- Carries the turning of a winch's output gear down through a deck to a position sensor.
- Datum: top of the plate it stands on, z 0, on its axis. The plate has a 2.0 mm hole, 1.3 deep.
- Sensor wheel 6.3 mm away: 26 teeth, module 0.3, 20 degrees, shift −0.2, z 2.7 to 4.7. One turn here must give 222 degrees there.
- A nut beside it, up to z 1.4, comes within 2.26 mm of the axis.
- Deck hole: 3.7 mm across, z 5.7 to 14.1.
- Output gear: socket 3.4 mm across with flats 2.4 apart, z 14.5 to 17.6. It is lowered on to this part by hand and must turn it without slack.
- Torque: only the sensor's drag. Greased.
- 20,000 a year.

Slack matters here, strength hardly does. Acetal suits a lightly loaded pivot and small teeth, and injection moulding makes pivot, teeth, spindle and key in one piece.

A ratio of 360:222 with a 26-tooth wheel gives 16 teeth. They are 2.4 mm high, 0.2 more than the wheel at each end, so end play doesn't narrow the mesh. A stub, 3.4 mm across, lifts them over the nut.

The pivot is 1.95 mm thick in its 2.0 hole. The spindle tapers from 3.5 to 3.3 mm and passes through the deck without touching.

The key has flats 2.3 mm apart, an easy fit in the socket. Four small ribs on the flats measure 2.48 across, so they are squeezed by 0.08 and take up the slack. They stop short of the tip and have tapered ends, so the gear finds the key before it meets them. The tip is chamfered and ends 0.2 mm below the socket's top.

The model, in build123d:

```python
"""Feedback pinion. Its origin is the shoulder that stands on the carrier."""

import math
from build123d import *

LEAD_IN = 0.3  # chamfer at the ends of pivot and key, and length of the ribs' tapered ends
FEEDBACK_MESH = (0.3, 16, 26, 0.2, 20, 0.02)  # with the pivot's play it loses 1.4 degrees of the output, inside the dead band
END_PLAY = 0.2  # of each gear along its axis
SPINDLE_D = 3.5
SPINDLE_TOP = 35.4
KEY_D, KEY_L, SPINDLE_FLATS, KEY_PLAY = 3.3, 2.9, 2.3, 0.1
KEY_RIB_R, KEY_RIB_L, KEY_RIB_PITCH = 0.3, 2.2, 1.4  # crush ribs on the flats take up the key's play
STUB_D, PIVOT_BORE, PIVOT_PLAY = 3.4, 2, 0.05  # the pivot's bore is reamed
FEEDBACK_Z, FEEDBACK_H = 20.7, 2
PLASTIC_PRESS = 0.08  # interference of the key's ribs in the socket
CARRIER_Z = 16.7
CARRIER_T = 1.3
FEEDBACK_TEETH_H = FEEDBACK_H + 2 * END_PLAY  # on the pinion, a little wider than the wheel
FEEDBACK_TEETH_Z = FEEDBACK_Z - CARRIER_Z - CARRIER_T - END_PLAY
BASE = (Align.CENTER, Align.CENTER, Align.MIN)
HANG = (Align.CENTER, Align.CENTER, Align.MAX)


def up(z, x=0):
    return Plane(origin=(x, 0, z))


def toothed(plane, module, teeth, shift, pressure_angle, thinning=0.0, turn=0.0):
    """Involute spur teeth, 2.25 modules deep, with fully rounded roots and the middle of one tooth at the angle turn."""
    alpha, pitch_r, step = math.radians(pressure_angle), module * teeth / 2, 2 * math.pi / teeth
    base_r, tip_r, root_r = pitch_r * math.cos(alpha), pitch_r + module * (1 + shift), pitch_r - module * (1.25 - shift)

    def roll(r):
        return math.acos(min(base_r / r, 1))

    def half_angle(r):
        pitch_half = (math.pi / 2 + 2 * shift * math.tan(alpha) - thinning / module) / teeth
        return pitch_half + math.tan(alpha) - alpha - math.tan(roll(r)) + roll(r)

    def bottom(r):
        """How far down an arc reaches that touches both flanks of a gap at r."""
        gap = step / 2 - half_angle(r)
        return r * (math.cos(roll(r)) - math.sin(gap)) / math.cos(gap + roll(r))

    def at(r, angle):
        return r * math.cos(angle), r * math.sin(angle)

    foot_r = min((root_r + module * k / 200 for k in range(1, 150)), key=lambda r: abs(bottom(r) - root_r))
    radii, foot = [foot_r + (tip_r - foot_r) * f for f in (0, 0.1, 0.2, 0.4, 0.7, 1)], half_angle(foot_r)
    with BuildLine() as tooth:
        for side in (-1, 1):
            Spline([at(r, side * half_angle(r)) for r in radii])
        ThreePointArc([at(tip_r, side * half_angle(tip_r)) for side in (-1, 0, 1)])
        ThreePointArc(at(foot_r, foot), at(root_r, step / 2), at(foot_r, step - foot))
    with BuildSketch(plane) as sketch:
        make_face([edge.rotate(Axis.Z, turn + k * 360 / teeth) for k in range(teeth) for edge in tooth.edges()])
    return sketch.sketch


def pinion(z, mesh):
    return toothed(up(z), mesh[0], mesh[1], mesh[3], mesh[4])


def flatted(z, diameter, across):
    with BuildSketch(up(z)) as sketch:
        Circle(diameter / 2)
        Rectangle(diameter + 1, across, mode=Mode.INTERSECT)
    return sketch.sketch


teeth_z, teeth_h, top = FEEDBACK_TEETH_Z, FEEDBACK_TEETH_H, SPINDLE_TOP - CARRIER_Z - CARRIER_T
with BuildPart() as gear:
    Cylinder((PIVOT_BORE - PIVOT_PLAY) / 2, CARRIER_T, align=HANG)
    Cylinder(STUB_D / 2, teeth_z, align=BASE)
    extrude(pinion(teeth_z, FEEDBACK_MESH), teeth_h)
    with Locations((0, 0, teeth_z + teeth_h)):
        Cone(SPINDLE_D / 2, KEY_D / 2, top - KEY_L - teeth_z - teeth_h, align=BASE)
    extrude(flatted(top - KEY_L, KEY_D, SPINDLE_FLATS), KEY_L)
    chamfer(gear.faces().sort_by(Axis.Z)[-1].edges() + gear.faces().sort_by(Axis.Z)[0].edges(), LEAD_IN)
    with Locations((0, 0, top - KEY_L)):
        with GridLocations(KEY_RIB_PITCH, SPINDLE_FLATS + KEY_PLAY + PLASTIC_PRESS - 2 * KEY_RIB_R, 2, 2):
            Cylinder(KEY_RIB_R, KEY_RIB_L, align=BASE)
            with Locations((0, 0, KEY_RIB_L)):
                Cone(KEY_RIB_R, KEY_RIB_R / 2, LEAD_IN, align=BASE)

result = gear.part
```
